One half of a palletizing robot's hollow column, 370 mm square outside, forms a side wall, half the back and a strip of the front. From the column's axis and the turntable's top, with x toward the arm, the other half meets it at y = 0 on the back and leaves a 136 mm front slot for the lift screw; rail pads sit on the front at y = -125, and the top plate lies at z = 2,801. A drive 214 mm wide and 470 high stands through the back wall and is raised 115 to come out. Screwed on are a guard (back, y = -155, z = 60, 325, 590), a terminal box (back, -122, 545), a buffer bridge (front, -79, 2,487 and 2,506), bellows ledges (front, -120, 160 and 2,735) and an M5 earth lug (back, -124, 410). The home switch's lead passes through an 8 mm hole (front, -100, 90). The side wall has a sight hole at z = 218 and a plugged port at 1,836. A plate inside, on two M6 screws 100 mm apart, shuts the sight hole and keeps hands from the counterweight; the port's cover has four M4 screws in an 80 mm square. The bending moment is 7.3 kN m; 120 are needed a year.

At 120 a year, bent plate suits the job: every large opening is laser cut while the sheet is flat, and two bends of 12.7 mm inner radius make the channel. I use S235, 7.94 mm thick. With the front slot and the back window taken out, the finished column sees about 9 MPa under 7.3 kN m, so stiffness and thread length matter more than strength.

The front strip ends 68 mm from the middle, which gives half of the 136 mm slot. At the back, a cut 110 mm wide and 615 high gives half of a 220 mm window. The drive's 214 mm plate passes it, and its top, raised to 584 mm, stays below the edge.

The channel is 2,800 mm long, so it ends 1 mm under the top plate and can't hold that plate off its proper seats. The side wall has a 50 mm and a 70 mm round opening. The M4 to M8 holes are tapped straight into the wall, after welding, so that distortion doesn't move them. Only the sight hole's plate has its own threads; its two M6 screws pass through 6.6 mm holes in the wall.

The part in CadQuery (millimetres):

```python
"""Near mast half."""

import cadquery as cq

T8 = 7.94
T19 = 19.05
FACED = 22  # inch plate under a seat that is milled once its weldment has been stress relieved
STROKE_UP = 1030
OVERTRAVEL = 50
LIFT_UP = STROKE_UP + OVERTRAVEL
DRUM_TOP = 241
RING_Z = DRUM_TOP + FACED
RING_WIDTH = 65
RING_STEP = 10
HOME_AT = (215, -100)
DECK = RING_Z + RING_STEP + RING_WIDTH + FACED
MAST, MAST_R, MAST_TOP = 370, 12.7, 3180
FACE = MAST / 2
HEAD_Z = MAST_TOP - T19
HEAD_GAP = 1  # the top plate lies on the faced lugs, clear of the channels' ends
SIGHT_Z, SIGHT, SIGHT_SCREWS = 578, 50, 100
PORT_Z = 2196
PORT = 64
PORT_SCREWS = 80
SLOT = 136
WINDOW, WINDOW_TOP = 220, 975
LEAD_HOLE = 8
HOME_LEAD_Z = 450
EARTH_AT = (-124, 770)
GUARD_SCREW_Y = 155
GUARD_SCREW_Z = (420, 685, 950)
BOX_Z = 850
BOX_SIZE = (280, 210, 110)
BOX_EARS = 122
CARRIAGE_Z = 1680
HOUSING_HEIGHT = 75
BUFFER_HEIGHT = 40
BRIDGE_Z = CARRIAGE_Z + HOUSING_HEIGHT / 2 + LIFT_UP + BUFFER_HEIGHT
BRIDGE_SCREW_Y = 79
BRIDGE_SCREW_Z = (9.5, 28.5)
BELLOWS_FOOT = 495
BELLOWS_TOP = 3120
END_BOX_Y = 120
LEDGE_SCREW = 25
CLEAR = {4: 4.5, 5: 5.5, 6: 6.6, 8: 9, 10: 11, 12: 13.5, 16: 17.5, 20: 22}

INSIDE = FACE - T8
OUTER_R = MAST_R + T8
BEND = FACE - OUTER_R
HEIGHT = HEAD_Z - HEAD_GAP - DECK

# Bent sheet
half = (
    cq.Workplane("XY")
    .moveTo(FACE, -SLOT / 2)
    .lineTo(FACE, -BEND)
    .tangentArcPoint((-OUTER_R, -OUTER_R))
    .lineTo(-BEND, -FACE)
    .tangentArcPoint((-OUTER_R, OUTER_R))
    .lineTo(-FACE, 0)
    .lineTo(-INSIDE, 0)
    .lineTo(-INSIDE, -BEND)
    .tangentArcPoint((MAST_R, -MAST_R))
    .lineTo(BEND, -INSIDE)
    .tangentArcPoint((MAST_R, MAST_R))
    .lineTo(INSIDE, -SLOT / 2)
    .close()
    .extrude(HEIGHT)
)

# Window in the back wall
half = half.cut(
    cq.Workplane("XY", origin=(-FACE, 0, 0))
    .box(T8, WINDOW, WINDOW_TOP - DECK, centered=(False, True, False))
)

# Side wall: sight hole and port, each with its screws
side_wall = cq.Workplane("XZ", origin=(0, -FACE, -DECK))
half = (
    half.cut(side_wall.center(0, SIGHT_Z).circle(SIGHT / 2).extrude(-T8))
    .cut(side_wall.center(0, SIGHT_Z).rarray(SIGHT_SCREWS, 1, 2, 1).circle(CLEAR[6] / 2).extrude(-T8))
    .cut(side_wall.center(0, PORT_Z).circle((PORT + 6) / 2).extrude(-T8))
    .cut(side_wall.center(0, PORT_Z).rarray(PORT_SCREWS, PORT_SCREWS, 2, 2).circle(4 / 2).extrude(-T8))
)

# Tapped holes in the back wall: for the guard, for the junction box, and for the earth
back_wall = cq.Workplane("YZ", origin=(-FACE, 0, -DECK))
back_taps = [(-GUARD_SCREW_Y, z) for z in GUARD_SCREW_Z] + [(-BOX_EARS, BOX_Z + BOX_SIZE[2] / 2)]
half = (
    half.cut(back_wall.pushPoints(back_taps).circle(6 / 2).extrude(T8))
    .cut(back_wall.pushPoints([EARTH_AT]).circle(5 / 2).extrude(T8))
)

# Holes in the front wall: for the stop bridge, for the two bellows ledges, and for the home lead
front_wall = cq.Workplane("YZ", origin=(FACE, 0, -DECK))
bridge_taps = [(-BRIDGE_SCREW_Y, BRIDGE_Z + z) for z in BRIDGE_SCREW_Z]
ledge_taps = [(-END_BOX_Y, z) for z in (BELLOWS_FOOT + LEDGE_SCREW, BELLOWS_TOP - LEDGE_SCREW)]
half = (
    half.cut(front_wall.pushPoints(bridge_taps).circle(8 / 2).extrude(-T8))
    .cut(front_wall.pushPoints(ledge_taps).circle(6 / 2).extrude(-T8))
    .cut(front_wall.pushPoints([(HOME_AT[1], HOME_LEAD_Z)]).circle(LEAD_HOLE / 2).extrude(-T8))
)

result = half
```
